One kind of hinge pin serves all the joints of a mower's lift: two pivots and both ends of its push rod. At each joint a 20 mm thick eye, bored 20.03 to 20.05 mm, sits between two 8 mm steel ears that stand 22 mm apart, with 20.25 mm holes; at the rod's foot these are slots of the same width, along which the pin can slide 32 mm. The largest load is 7 kN across the joint, from the rod at its peak. The joints swing slowly through less than 50 degrees, in mud and wash water. A fitter must be able to take the pin out towards one side with hand tools. That makes 800 a year.

The holes fix the diameter at just under 20 mm, so the questions are strength, rust and how the pin stays in. At 7 kN the two shear planes see 11 MPa, and bending between the ears, 35 N m, gives about 45 MPa. C45 is well within that, and is harder than mild steel where the eye rubs.

I turn it to 19.95 mm. After 8 µm of zinc a side there is still over 0.06 mm of play in the tightest eye.

A 28 mm head, 3 mm thick, stops one end, and a circlip holds the other. A split pin would also do, but it leaves sharp legs that catch grass. The groove starts 38.6 mm from the head: the ears take up 38, so 0.6 mm stays free and the joint cannot bind. The shank runs 5 mm past that point and ends in a 1 mm chamfer to lead it through three holes.

The part in FreeCAD (millimetres):

```python
"""Pin."""

import FreeCAD as App
import Part
from FreeCAD import Vector

EAR_T = 8
EAR_GAP = 22
PIN_D = 19.95
PIN_GRIP, PIN_GROOVE, PIN_END, PIN_HEAD = EAR_GAP + 2 * EAR_T + 0.6, (19, 1.3), 5, (28, 3)  # groove: DIN 471

head = Part.makeCylinder(PIN_HEAD[0] / 2, PIN_HEAD[1], Vector(0, 0, -PIN_HEAD[1]))
pin = Part.makeCylinder(PIN_D / 2, PIN_GRIP + PIN_END)
pin = pin.makeChamfer(1, [e for e in pin.Edges if e.CenterOfMass.z > PIN_GRIP + PIN_END - 0.01])

groove_base = Vector(0, 0, PIN_GRIP)
groove = Part.makeCylinder(PIN_D, PIN_GROOVE[1], groove_base).cut(
    Part.makeCylinder(PIN_GROOVE[0] / 2, PIN_GROOVE[1], groove_base)
)

result = head.fuse(pin).cut(groove).removeSplitter()
Part.show(result)
```
